At its rear end, a spur's shank forks round a toothed wheel. The outward cheek of that fork needs a bright ornament; 2,000 are made a year.

Datum: the wheel's axle.

- The cheek is flat steel, 2.37 mm thick. It ends behind the axle in a 4.3 mm radius and widens forward to about 11 mm high at 14 mm ahead.
- The axle is a rivet with a 4.5 mm journal, put in after the ornament. Its 7.2 mm head bears on the ornament and must hide the opening round the journal.
- Another ornament begins 19 mm ahead; dark steel should show between them.
- The ornament is positioned by hand, so allow for small errors.
- The wheel must not be touched, and nothing may catch on rope or cloth.
- Sand and sweat are constant.

The rivet fixes the key size. A 5 mm hole leaves 0.25 mm all round the journal for hand placing, and the 7.2 mm head still covers it by 1.1 mm on every side when centred.

The outline follows the cheek, set in by 0.3 mm. Behind the axle that makes a 4 mm radius, so the head, at 3.6 mm, rests fully on the silver. The front edge lies 14 to 15 mm ahead of the axle, well short of the next ornament.

Nickel silver sheet, 0.91 mm thick, is engraved and cut flat, hole included. It stays bright as sand wears it, and its plain back can be soldered all over.

Fans of lines run forward from the axle, with short strokes across them. Lines are 0.3 mm deep, a third of the sheet, and none runs under the rivet's head. The outline's corners are rounded to 0.3 mm. A square rim round the face, 0.91 mm above the steel, could still catch rope or cloth, so that rim is rounded to 0.2 mm all round before the ornament is soldered on. Behind the axle this leaves 3.8 mm of flat silver, and 3.72 mm where the cheek's lower edge comes closest, below and ahead of the axle: still more than the head's 3.6 mm when centred. With the ornament 0.25 mm too far up and back, 3.47 mm is left there: the head then reaches 0.13 mm over the rounding, which has dropped less than 0.05 mm, and still bears on flat silver all round the hole.

The model, in FreeCAD:

```python
"""Cheek overlay. The wheel's axle is at rowel_at, not at the origin; x runs forward, y up, and the back lies on z = 0."""

import math

import FreeCAD as App
import Part
from FreeCAD import Vector

rowel_at, nose_r, nose_angles = Vector(-37.2, 3.8, 0), 4.3, (137, 312)
shank_back, shank_belly = [Vector(-23, 19, 0), Vector(-9, 23.5, 0)], [Vector(-26, 6.8, 0), Vector(-13, 6.2, 0)]
cheek_hole_d = 5  # in the overlay, which is placed by hand
overlay_t, overlay_inset = 0.91, 0.3
corner_r = 0.3  # no needle points to snag or to burn away
overlay_rim_r = 0.2  # round the face, so that it can't catch rope or cloth; smaller than corner_r
cut_w = 0.3
cut_depth = 0.3
cheek_plate = [(-20.7, -2), (-23, 22), (-43, 22), (-43, -2)]
cheek_fans = [
    ([(-23.5, 8.4), (-28.8, 6.7), (-32.8, 3.8)], [(-23.5, 10.9), (-29.5, 11.5), (-34.8, 10.6)], 6),
    ([(-24.5, 11.7), (-26.2, 12.7), (-28.3, 13.2)], [(-22.9, 12.2), (-23.5, 14.8), (-24.8, 17.2)], 4),
    ([(-26, 9.1), (-25.7, 11.8)], [(-33.5, 8.6), (-33.1, 11.5)], 6),
]


def shank_shape():
    """The shank from the side, as far as the cheek reaches: a round nose, an arched back and a hollow belly."""
    top, low = [
        rowel_at + Vector(math.cos(math.radians(a)), math.sin(math.radians(a)), 0) * nose_r
        for a in nose_angles
    ]
    outline = [
        Part.Arc(top, rowel_at - Vector(nose_r, 0, 0), low),
        Part.Arc(low, *shank_belly),
        Part.LineSegment(shank_belly[1], shank_back[1]),
        Part.Arc(shank_back[1], shank_back[0], top),
    ]
    return Part.Face(Part.Wire([curve.toShape() for curve in outline]))


def strokes(fans):
    """The engraved strokes: each is an arc through three points, or a line through two."""
    spots = []
    for first, last, count in fans:
        for share in [i / (count - 1) for i in range(count)]:
            spots.append([Vector(*a, 0) * (1 - share) + Vector(*b, 0) * share for a, b in zip(first, last)])
    return spots


def cut_shape(spots):
    """The round-ended groove along one stroke."""
    curve = Part.LineSegment if len(spots) == 2 else Part.Arc
    path = curve(*spots).toShape()
    start, end = path.ParameterRange
    steps = [start + (end - start) * i / (len(spots) - 1) for i in range(len(spots))]
    points = [path.valueAt(u) for u in steps]
    tangents = [path.tangentAt(u) * (cut_w / 2) for u in steps]
    left = [p + Vector(-t.y, t.x, 0) for p, t in zip(points, tangents)]
    right = [p - Vector(-t.y, t.x, 0) for p, t in zip(points, tangents)]
    outline = [
        curve(*left),
        Part.Arc(left[-1], points[-1] + tangents[-1], right[-1]),
        curve(*reversed(right)),
        Part.Arc(right[0], points[0] - tangents[0], left[0]),
    ]
    groove = Part.Face(Part.Wire([c.toShape() for c in outline])).extrude(Vector(0, 0, cut_depth))
    return groove.translated(Vector(0, 0, overlay_t - cut_depth))


def plate_shape(under, area):
    """What an overlay covers of the steel under it."""
    corners = [Vector(*p, 0) for p in area]
    covered = under.common(Part.Face(Part.makePolygon(corners + corners[:1])))
    return covered.Faces[0].makeOffset2D(-overlay_inset - corner_r).makeOffset2D(corner_r)


plate = plate_shape(shank_shape(), cheek_plate).extrude(Vector(0, 0, overlay_t))

rim = [e for e in plate.Edges if e.BoundBox.ZMin > overlay_t - 0.01]
plate = plate.makeFillet(overlay_rim_r, rim)

# the hole's edge stays square under the rivet's head
plate = plate.cut(Part.makeCylinder(cheek_hole_d / 2, overlay_t, rowel_at))

cuts = [cut_shape(stroke) for stroke in strokes(cheek_fans)]

result = plate.cut(cuts[0].multiFuse(cuts[1:])).removeSplitter()
Part.show(result)
```
